We need the fixed ring of a push-push latch, 500 a year, which decides where the button rests. It goes into a lid from above. The lid's ledge is zero: there is an M12 x 0.75 thread from 1.5 to 3.85 above it, and an 8.6 mm hole below it.

A 5.9 mm button stalk slides through the ring. The button's 12.7 mm head starts with its underside at 8.4 and must be stopped after 4.4 mm, even by a 40 N shove. A 1 mm pin, 8 long, crosses the stalk with its centre at 2.3; it must keep the stalk from turning and stop it from rising. Below the stalk a cam has three blades, 1.1 wide and 8 across, with 45 degree tops whose ridges are at 0.9 at rest. The cam must come free 4.0 mm lower, turn 30 degrees per press, and rest by turns at 0.9 and 2.5 mm lower.

The features are small and the forces modest, so I choose 303 stainless, which cuts cleanly: turned and threaded, then milled in one clamping.

A threaded plug sits on the ledge, with its top at 4.0, where the head lands. A 40 N shove therefore goes straight into the ledge, at about 1 MPa. A thinner crown, 8.4 outside and 6 inside, hangs into the hole, its tips 3.1 below the ledge, just where the ridges must come free.

Twelve stations, 30 degrees apart, are cut from below, all 1.2 wide. Six are deep slots and six are notches 1.5 deep; a blade in a notch rests 2.5 mm lower than at the start. Ramps at 45 degrees lead from each station to the next. The deep slots also guide the cross pin. They stop 1.2 mm below the top, and that cover is the pin's upper stop.

CAD program (OpenSCAD, mm):

```openscad
// Ratchet ring, the same way up as in the lid. The lid's ledge is not at zero here but at PLUG_Z, which is 37.25.

$fn = 96;
eps = 0.01;

BODY_H = 51.5;
EDGE = 0.3;
RIM_H = 4.5;
DISH_DEPTH = 10;
RIM_GAP = 0.15;
LID_Z = BODY_H + RIM_GAP;
LID_FLOOR = RIM_H - DISH_DEPTH;
CAP_H = 3;
PROUD = 2.5;
STALK_D = 5.9;
TOOTH_LEAD = 7.5;
STROKE = 4.4;
PIN_D = 1;
PIN_WEB = 0.5;
CAP_TOP_Z = LID_Z + LID_FLOOR + PROUD;
STATIONS = 12;
SLOT_W = 1.2;
SLOT_R = 4.3;
NOTCH_H = 1.5;
COVER = 1.2;
RATCHET_BORE = 6;
CROWN_D = 8.4;
PLUG_D = 11;
PLUG_H = 4;
PLUG_PLAIN = 1.4;
RATCHET_THREAD = 12;
RATCHET_TOP_Z = CAP_TOP_Z - CAP_H - STROKE;
PLUG_Z = RATCHET_TOP_Z - PLUG_H;
PIN_Z = RATCHET_TOP_Z - COVER - PIN_D / 2;
VALLEY_Z = PIN_Z - PIN_D / 2 - PIN_WEB;
DROP = STALK_D / 2 * sin(TOOTH_LEAD);  // the blades' fall into valleys in the lower end of the button's stalk, which is the click
RIDGE_Z = VALLEY_Z - DROP;
TIPS_Z = RIDGE_Z - PROUD - NOTCH_H;

// Through the axis, z outward, y up.
module radial_plane(angle, z = 0) {
    rotate([0, 0, angle]) translate([0, 0, z]) rotate([90, 0, 90]) children();
}

STATION_ANGLES = [for (k = [0 : STATIONS - 1]) k * 360 / STATIONS];

module ratchet_section() {
    bore = RATCHET_BORE / 2;
    crown = CROWN_D / 2;
    plug = PLUG_D / 2;
    thread = RATCHET_THREAD / 2;
    polygon([
        [bore, TIPS_Z], [crown, TIPS_Z], [crown, PLUG_Z], [plug, PLUG_Z],
        [plug, PLUG_Z + PLUG_PLAIN - thread + plug],
        [thread, PLUG_Z + PLUG_PLAIN], [thread, RATCHET_TOP_Z], [bore, RATCHET_TOP_Z]
    ]);
}

module slots(first, depth) {
    translate([0, 0, TIPS_Z - eps])
        linear_extrude(depth + eps)
            for (k = [0 : STATIONS / 2 - 1])
                rotate(first + k * 720 / STATIONS)
                    hull() {
                        circle(d = SLOT_W);
                        translate([SLOT_R, 0]) circle(d = SLOT_W);
                    }
}

wall = SLOT_W / 2;

difference() {
    rotate_extrude() ratchet_section();

    // Deep slots, then the notches between them
    slots(0, RATCHET_TOP_Z - COVER - TIPS_Z);
    slots(STATION_ANGLES[1], NOTCH_H);

    // From the wall of each, a ramp rises to the next
    for (a = STATION_ANGLES)
        radial_plane(a, TIPS_Z)
            translate([0, 0, STALK_D / 2 - EDGE])
                linear_extrude(CROWN_D - STALK_D)
                    polygon([[wall - eps, -eps], [wall + SLOT_W, -eps], [wall + SLOT_W, SLOT_W]]);
}
```
